- Carries the antennas, GPS and receiver at a drone's tail. Datum: midway between the feet of two posts, y forward, z up, mm.
- The posts are at x = ±4, 4.6 thick and 16.5 tall, each with a collar 5.8 x 0.8 at its foot. The deck, 3.5 thick, lies above z = 16.5 from y = -4 forward.
- A propeller guard in two halves lies below z = 0. Behind y = -32 the gap between the halves is at least 24 wide.
- A dipole with a 4.6 mm sleeve runs along x at y = -8, z = 24.8.
- Video antenna: a 3.5 mm stem, with its lead leaving at the lower end.
- GPS: a 20.4 mm square board, 1 thick, with an 18 mm square antenna on top, a 2.2 mm can below, and a lead from below that ends in a 6 x 4.5 x 1.9 plug; it needs open sky.
- Receiver: 11 x 18 x 4.
- The craft cruises about 30° nose down. Nothing may reach further back than y = -52.
- Parts go in by hand, without screws, and stay put in knocks.
- 2,000 a year.

One TPU moulding can hold all of these. The seats of the posts, antennas and receiver are slightly smaller than what they grip.

A sleeve, 17 x 9 mm and as tall as the posts, slides over them with 4.4 mm bores that open out for the collars. Two rings above the body, one at each side, hold the dipole, also with 4.4 mm bores.

The video antenna's socket and the GPS tray lean back by 33°. In cruise the antenna then stands nearly upright and the GPS looks at the sky. The socket grips the 3.5 mm stem in a 3.2 mm bore, which opens into a slot below for the lead. Four lips snap over the GPS board; under it are a recess for the can and a hole for the plug. The receiver slides 7 mm into a pocket at the front, under the deck.

The body is cored out from below to save material. Side cores form these openings. The socket's bore and those of two small tubes beside it slant, so they are drilled afterwards.

The part in build123d (millimetres):

```python
"""Tail mount."""

import math
from build123d import *

SQUEEZE = 0.2
UP, DOWN, AHEAD = (Align.CENTER, Align.CENTER, Align.MIN), (Align.CENTER, Align.CENTER, Align.MAX), (Align.CENTER, Align.MIN, Align.CENTER)
FLIP = Rot(X=180)
SIDES = [Plane.YZ.location, Plane.YZ.location * FLIP]
DRILL_POINT = 0.3
FRAME_GAP = 27
END_POST_X = 4
GUARD_H = 10.5
STANDOFF_D, STANDOFF_L, STANDOFF_FOOT_D, COLLAR_T = 4.6, FRAME_GAP - GUARD_H, 5.8, 0.8
EDGE = 0.3
TAIL_TILT, TAIL_W, SLEEVE_D, TAIL_SLOT_W, TAIL_RIB = 33, 18, 9, 2.4, 3
TAIL_SLOT_ROOF = [(5, 8), (-2.5, 8), (-3.5, 14.5), (-9, 14.5), (-13, 12.5), (-32, 0.2)]
TAIL_CORE_X, TAIL_CORE_ROOF = (4.2, 6.6), [(-5, 14.5), (-11.5, 14.5), (-17, 10.8)]  # the body is cored out from below on both sides of the ribs
TAIL_VENT = (-8.6, 5, 2.6, 1.6)  # y, z, length and height of the window in each side
DIPOLE_Y, DIPOLE_Z, RING_R, RING_T = -8, 24.8, 4.8, 2.4
SOCKET_AT, SOCKET_D, SOCKET_DEPTH, WIRE_WINDOW = (-17, 20.5), 9, 9, (5.2, 2.4)
SOCKET_BORE, SOCKET_THROUGH = 3.2, 9.5  # it grips the antenna's stem all round, and opens into the slot below for the lead and its plug
TUBE_X, TUBE_D, TUBE_BORE, TUBE_DROP, TUBE_L, TUBE_DEPTH, SADDLE = 9.9, 6, 2.6, 3.5, 7, 5, 1.2
TUBES = [(x * TUBE_X, 0, -TUBE_DROP) for x in (1, -1)]
TRAY_AT, TRAY_W, TRAY_H, TRAY_R, TRAY_LIP = (-19.5, -3), 23.6, 6, 2, (9, 0.8, 1.2)  # TRAY_AT: along the slope and square to it, from the socket's mouth
TAIL_BODY = [(-2, 3, 0), (-2, STANDOFF_L, 0), (-12.5, STANDOFF_L, 2), (-21, 11, 0), (-18.8, 7.6, 0), (-11, 3, 2)]
TAIL_RIBS = [(-2, 0, 0), (-2, 9, 0), (-19.5, 9, 0), (-32, 1, 0), (-31.5, 0, 0)]
RECEIVER, RECEIVER_Z, POCKET_L, POCKET_WALL = (11, 18, 4), 12, 7, 1.5
GPS_W = 20.4
GPS_BOARD_T = 1
GPS_CAN = (17, 2.2)
GPS_WIRE_HOLE = (TAIL_SLOT_W, 7)
STEM_D = 3.5
DIPOLE_SLEEVE = (4.6, 37)


def joined(arcs):
    """The face inside arcs (start, middle, end) and the straight lines between them."""
    edges = []
    for (start, middle, end), following in zip(arcs, arcs[1:] + arcs[:1]):
        if (end - start).length > 1e-6:
            edges.append(Edge.make_three_point_arc(start, middle, end))
        if (following[0] - end).length > 1e-6:
            edges.append(Edge.make_line(end, following[0]))
    face = Face(Wire(edges))
    return face if face.normal_at().Z > 0 else -face


def rounded(corners):
    """A polygon of corners (x, y, radius)."""
    points, arcs = [Vector(x, y) for x, y, _ in corners], []
    for k, (point, (_, _, r)) in enumerate(zip(points, corners)):
        back, on = (points[k - 1] - point).normalized(), (points[(k + 1) % len(points)] - point).normalized()
        half = math.acos(back.dot(on)) / 2
        leg = r / math.tan(half)
        arcs.append((point + back * leg, point + (back + on).normalized() * (r / math.sin(half) - r), point + on * leg))
    return joined(arcs)


def belt(circles, grow=0.0):
    """The outline that runs anticlockwise round circles (x, y, radius); a negative radius is a hollow."""
    circles = [(x, y, r + grow) for x, y, r in circles]
    normals = [math.atan2(y1 - y0, x1 - x0) - math.acos((r0 - r1) / math.hypot(x1 - x0, y1 - y0)) for (x0, y0, r0), (x1, y1, r1) in zip(circles, circles[1:] + circles[:1])]
    arcs = []
    for k, (x, y, r) in enumerate(circles):
        sweep = math.copysign((math.copysign(1, r) * (normals[k] - normals[k - 1])) % math.tau, r)
        arcs.append(tuple(Vector(x + r * math.cos(a), y + r * math.sin(a)) for a in (normals[k - 1], normals[k - 1] + sweep / 2, normals[k])))
    return joined(arcs)


def lathe(profile):
    """Revolves the half section (radius, z) about z, inside a BuildPart."""
    with BuildSketch(Plane.XZ) as section:
        add(rounded([(*p, 0)[:3] for p in profile]))
    revolve(section.sketch, Axis.Z)


TAIL_UP = Vector(0, -math.sin(math.radians(TAIL_TILT)), math.cos(math.radians(TAIL_TILT)))
SOCKET = Plane(origin=(0, *SOCKET_AT), x_dir=(1, 0, 0), z_dir=TAIL_UP)
TRAY = Plane(origin=SOCKET.from_local_coords((0, *TRAY_AT)), x_dir=(1, 0, 0), z_dir=TAIL_UP)
GPS_SEAT = -TRAY_LIP[2] - GPS_BOARD_T
TAIL_BORES = [((0, 0, 0), SOCKET_BORE, SOCKET_THROUGH), *[(place, TUBE_BORE, TUBE_DEPTH) for place in TUBES]]  # place on the socket's plane, diameter, depth
POCKET_Y = SLEEVE_D / 2


def tail_openings(depth=1):
    """What the three side cores form: from depth below, from the front, and from above."""
    grip, collar = (STANDOFF_D - SQUEEZE) / 2, STANDOFF_FOOT_D / 2 + EDGE
    floor, front_edge = GPS_SEAT - GPS_CAN[1], GPS_W / 2 - 2.4
    with BuildPart(mode=Mode.PRIVATE) as bore:
        lathe([(0, -depth), (collar, -depth), (collar, COLLAR_T), (grip, COLLAR_T + 1), (grip, STANDOFF_L), (0, STANDOFF_L)])
    with BuildPart(mode=Mode.PRIVATE) as below:
        with Locations((END_POST_X, 0), (-END_POST_X, 0)):
            add(bore.part)
        inner, outer = TAIL_CORE_X
        for roof, left, right in ((TAIL_SLOT_ROOF, -TAIL_SLOT_W / 2, TAIL_SLOT_W / 2), (TAIL_CORE_ROOF, inner, outer), (TAIL_CORE_ROOF, -outer, -inner)):
            with BuildSketch(Plane.YZ.offset(left)):
                add(rounded([(y, z, 0) for y, z in [*roof, (roof[-1][0], -depth), (roof[0][0], -depth)]]))
            extrude(amount=right - left)
        for plane, y, size in ((TRAY.offset(floor), front_edge - GPS_WIRE_HOLE[1] / 2, GPS_WIRE_HOLE), (SOCKET.offset(-TUBE_DROP - 2), -SOCKET_D / 2 - WIRE_WINDOW[1] / 2 + 0.2, WIRE_WINDOW)):
            with BuildSketch(plane):
                with Locations((0, y)):
                    Rectangle(*size)
            extrude(amount=depth + STANDOFF_L, dir=(0, 0, -1))
    with BuildPart(mode=Mode.PRIVATE) as front:
        with Locations((0, POCKET_Y, RECEIVER_Z)):
            Box(RECEIVER[0], POCKET_L + 1, RECEIVER[2] - SQUEEZE, align=AHEAD)
    with BuildPart(mode=Mode.PRIVATE) as above:
        with Locations(SOCKET.offset(1)):
            Cone(0, STEM_D / 2 + EDGE + 1, STEM_D / 2 + EDGE + 1, align=DOWN)
        with Locations(TRAY.offset(1)):
            Box(GPS_W, GPS_W, 1 - GPS_SEAT, align=DOWN)
        with BuildSketch(TRAY.offset(floor)):
            with Locations((0, front_edge)):
                Rectangle(GPS_W - 2, GPS_W / 2 + front_edge, align=(Align.CENTER, Align.MAX))
        extrude(amount=GPS_CAN[1] / TAIL_UP.Z + 0.1, dir=(0, 0, 1))
    return [below.part, front.part, above.part]


with BuildPart() as mount:
    with BuildSketch():
        SlotOverall(2 * END_POST_X + SLEEVE_D, SLEEVE_D)
    extrude(amount=STANDOFF_L)
    for outline, half in ((TAIL_BODY, TAIL_W / 2 - 0.6), (TAIL_RIBS, TAIL_SLOT_W / 2 + TAIL_RIB)):
        with BuildSketch(Plane.YZ):
            add(rounded(outline))
        extrude(amount=half, both=True)
    with BuildSketch(Plane.YZ.offset(TAIL_W / 2 - RING_T), Plane.YZ.offset(-TAIL_W / 2)):
        add(belt([(DIPOLE_Y, DIPOLE_Z, RING_R), (DIPOLE_Y - RING_R - 2.4, DIPOLE_Z - 6, -3), (DIPOLE_Y - 2.5, STANDOFF_L - 3, 2), (DIPOLE_Y + 2, STANDOFF_L - 3, 2), (DIPOLE_Y + RING_R + 1.3, DIPOLE_Z - 5.6, -2.5)]))
        with Locations((DIPOLE_Y, DIPOLE_Z)):
            Circle((DIPOLE_SLEEVE[0] - SQUEEZE) / 2, mode=Mode.SUBTRACT)
    extrude(amount=RING_T)
    with Locations(SOCKET):
        Cylinder(SOCKET_D / 2, SOCKET_DEPTH, align=DOWN)
        with Locations(*TUBES):
            Cylinder(TUBE_D / 2, TUBE_L, align=DOWN)
        with Locations((0, 0, -TUBE_DROP - TUBE_L)):
            Box(2 * TUBE_X, TUBE_D - 0.2, TUBE_L - SADDLE, align=UP)
    with BuildSketch(TRAY):
        RectangleRounded(TRAY_W, TRAY_W, TRAY_R)
    extrude(amount=-TRAY_H)
    with Locations((0, POCKET_Y - 1, STANDOFF_L)):
        Box(RECEIVER[0] + 2 * POCKET_WALL, POCKET_L + 1, STANDOFF_L - RECEIVER_Z + RECEIVER[2] / 2 + POCKET_WALL, align=(Align.CENTER, Align.MIN, Align.MAX))
    add(tail_openings(), mode=Mode.SUBTRACT)
    for place, bore, depth in TAIL_BORES:
        with Locations(SOCKET.location * Pos(place)):
            Cylinder(bore / 2, depth, align=DOWN, mode=Mode.SUBTRACT)
            with Locations((0, 0, -depth)):
                Cone(0, bore / 2, DRILL_POINT * bore, align=DOWN, mode=Mode.SUBTRACT)
    with BuildSketch(Plane.YZ.offset(TAIL_CORE_X[1]), Plane.YZ.offset(-TAIL_CORE_X[1] - TAIL_RIB)):
        with Locations(TAIL_VENT[:2]):
            SlotOverall(*TAIL_VENT[2:])
    extrude(amount=TAIL_RIB, mode=Mode.SUBTRACT)
    with Locations(*[side * Pos(DIPOLE_Y, way * DIPOLE_Z, TAIL_W / 2 - RING_T) for side, way in zip(SIDES, (1, -1))]):
        Cone(DIPOLE_SLEEVE[0] / 2 + EDGE, DIPOLE_SLEEVE[0] / 2 - EDGE, 2 * EDGE, align=UP, mode=Mode.SUBTRACT)
    with Locations(TRAY):
        with PolarLocations(GPS_W / 2, 4):
            Box(2 * TRAY_LIP[1], TRAY_LIP[0], TRAY_LIP[2], align=DOWN)

result = mount.part
```
